Design the cylinder body of a valve's air actuator, for 7 bar and 1,000 a year. Take z from its rear end and u, v from its axis. A 50 mm piston, 15.5 mm long, moves 120 mm between two end caps, whose oval spigots, 69.9 by 52.9 mm, reach 4.5 mm in and seal radially. Four 6 mm tie rods pass at u = ±30, v = ±26.3. A 4.95 mm signal rod, with an O-ring near each end, slides 3 mm each way at u = -30; near z = 82 a pointer post is screwed to it, and around z = 104 it carries a centring spring of 7 mm diameter, 21 mm long with its seats, between two 4.5 mm screw heads. On the +u side an air block feeds the rear chamber at z = 22 and the front one at z = 41, both at v = 15; two M4 screws hold it at z = 10 and 62, on the same line. On the -u side sits an indicator cover, 95 by 31 mm, centred at z = 96; four M3 screws hold it at z = 54 and 138, v = ±11.2, and an M3 earth screw sits under it at z = 127, v = 7. Height is limited to 70 mm.

One outline runs the whole length, so the body is extruded in 6063 and sawn to 120 + 15.5 + 2 × 4.5 = 144.5 mm. Milling that outline from solid would cost more on each of 1,000 pieces. It is 85 by 62 mm, with hollows at the corners in which the tie rods lie outside the pressure.

The 50 mm bore is honed and anodised. Air reaches each end through a drilled 4 mm duct with 3 mm of metal to the bore, so no outside pipes are needed. The signal rod's 5 mm bore leaves 2.5 mm, and the room for its spring 1.3 mm, where the hoop stress is about 0.7 × 25/1.3 = 13 MPa.

Each end has an oval recess, 70 by 53 mm and 5.5 mm deep. It takes in bore, duct and rod, so one ring seals all three. The 1 mm left above the spigot lets air cross from duct to bore. Tapered mouths lead the seals in.

A channel 2 mm deep gives the cover its seat, and windows in it reach the rod and its spring.

The part in FreeCAD (millimetres):

```python
"""Barrel."""

import math

import FreeCAD as App
import Part
from FreeCAD import Vector

BONNET_X = -250
PLAY = 0.3
NECK_L = 22
CAP_T = 12
BARREL_L, BARREL_W, BARREL_H, LOBE_H = 144.5, 85, 62, 46
CHANNEL_W, CHANNEL_DEPTH = 35.4, 2
CYLINDER_D, LEAD_IN, SMALL_LEAD_IN = 50, 0.7, 0.4  # 30 degrees, wherever an O-ring enters
OVAL = (70, 53)
OVAL_SEAT = 5.5
TIE_U = 30
CRADLE_R = 3.3
CAP_X = BONNET_X - NECK_L - CAP_T
BARREL_X = CAP_X - BARREL_L
BLOCK_T = 16
PORTS = (22, 41)
BLOCK_V = (LOBE_H - BLOCK_T) / 2
DUCT_U, DUCT_D, FEED_D = 26, 4, 3
BLOCK_SCREWS = (10, 62)
TRIP = 3
TRIP_U = -30
TRIP_D = 5
SPRING_X = 8
TRIP_SPRING_D = 7
TRIP_SPRING_L = 18
SPRING_SEAT_T = 1.5
WINDOW_L, WINDOW_DEPTH = TRIP_SPRING_L + 2 * SPRING_SEAT_T, TRIP_SPRING_D / 2 + 0.2
STOP_HEAD_D = 4.5  # two screw heads on the rod carry the spring's seats along
COVER_X = -332.5
COVER_U = CHANNEL_DEPTH - BARREL_W / 2
COVER_SCREWS = [(x, y) for x in (42, -42) for y in (11.2, -11.2)]
POST_X = -14
POST_D = 6
EARTH = (31, 7)


def slot(spacing, width, x=0, z=0):
    """Wire of a slot along x, spacing between the centres of its ends."""
    a, r = spacing / 2, width / 2
    p1, p2 = Vector(x - a, -r, z), Vector(x + a, -r, z)
    p3, p4 = Vector(x + a, r, z), Vector(x - a, r, z)
    return Part.Wire([
        Part.LineSegment(p1, p2).toShape(),
        Part.Arc(p2, Vector(x + a + r, 0, z), p3).toShape(),
        Part.LineSegment(p3, p4).toShape(),
        Part.Arc(p4, Vector(x - a - r, 0, z), p1).toShape(),
    ])


def rounded_box(length, width, height, radius):
    """Box centred on the z axis, with its upright edges rounded."""
    box = Part.makeBox(length, width, height, Vector(-length / 2, -width / 2, 0))
    upright = [e for e in box.Edges if e.BoundBox.XLength < 0.001 and e.BoundBox.YLength < 0.001]
    return box.makeFillet(radius, upright)


def oval(inset=0, z=0):
    return slot(OVAL[0] - OVAL[1], OVAL[1] - 2 * inset, z=z)


def barrel_blank():
    waist = TIE_U - CRADLE_R
    blank = rounded_box(BARREL_W, LOBE_H, BARREL_L, 1)
    blank = blank.fuse(rounded_box(2 * waist, BARREL_H, BARREL_L, 1)).removeSplitter()
    cradles = [
        e for e in blank.Edges
        if abs(abs(e.CenterOfMass.x) - waist) < 0.01 and abs(abs(e.CenterOfMass.y) - LOBE_H / 2) < 0.01
    ]
    blank = blank.makeFillet(CRADLE_R, cradles)
    return blank.cut(Part.makeBox(5, CHANNEL_W, BARREL_L, Vector(COVER_U - 5, -CHANNEL_W / 2, 0)))


def trip_windows():
    """In the barrel's channel, x along it from the cover's middle: ways for the post and the stop screws, and the spring's room."""
    depth = TRIP_U - COVER_U
    post = slot(2 * TRIP + 2, POST_D + PLAY, POST_X)
    stops = slot(WINDOW_L + STOP_HEAD_D + 2 * TRIP + 1, TRIP_D + 0.2, SPRING_X)
    spring = rounded_box(WINDOW_L, 2 * TRIP_SPRING_D, depth + WINDOW_DEPTH, 3.3)
    return [spring.translated(Vector(SPRING_X, 0, -depth - WINDOW_DEPTH))] + [
        Part.Face(wire).extrude(Vector(0, 0, -depth)) for wire in (post, stops)
    ]


# x along the barrel, z out of the channel's floor
CHANNEL = App.Placement(Vector(COVER_U, 0, COVER_X - BARREL_X), App.Rotation(Vector(0, 1, 0), -90))

slope = math.tan(math.radians(30))
bores = ((0, CYLINDER_D, LEAD_IN), (TRIP_U, TRIP_D, SMALL_LEAD_IN))

barrel = barrel_blank()
for u, d, lead in bores:
    barrel = barrel.cut(Part.makeCylinder(d / 2, BARREL_L, Vector(u, 0, 0)))

for end, turn, port in zip((0, BARREL_L), (180, 0), PORTS):
    mouth = App.Placement(Vector(0, 0, end), App.Rotation(Vector(1, 0, 0), turn))
    tools = [
        Part.Face(oval()).extrude(Vector(0, 0, -OVAL_SEAT)),
        Part.makeLoft([oval(-SMALL_LEAD_IN), oval(slope - SMALL_LEAD_IN, -1)], True, True),
    ]
    for u, d, lead in bores:
        r = d / 2 + lead
        tools.append(Part.makeCone(r, 0, r / slope, Vector(u, 0, -OVAL_SEAT), Vector(0, 0, -1)))
    for tool in tools:
        barrel = barrel.cut(tool.transformed(mouth.toMatrix()))
    # a duct from each end to its port
    reach = abs(port - end) + DUCT_D / 2
    barrel = barrel.cut(Part.makeCylinder(DUCT_D / 2, 2 * reach, Vector(DUCT_U, BLOCK_V, end - reach)))

for z in PORTS:
    barrel = barrel.cut(
        Part.makeCylinder(FEED_D / 2, BARREL_W / 2 - DUCT_U, Vector(BARREL_W / 2, BLOCK_V, z), Vector(-1, 0, 0))
    )
for z in BLOCK_SCREWS:
    barrel = barrel.cut(Part.makeCylinder(2, 10.5, Vector(BARREL_W / 2, BLOCK_V, z), Vector(-1, 0, 0)))

for window in trip_windows():
    barrel = barrel.cut(window.transformed(CHANNEL.toMatrix()))
for x, y in COVER_SCREWS + [EARTH]:
    hole = Part.makeCylinder(1.5, 6.4, Vector(x, y, -6.4))
    barrel = barrel.cut(hole.transformed(CHANNEL.toMatrix()))

result = barrel.removeSplitter()
Part.show(result)
```
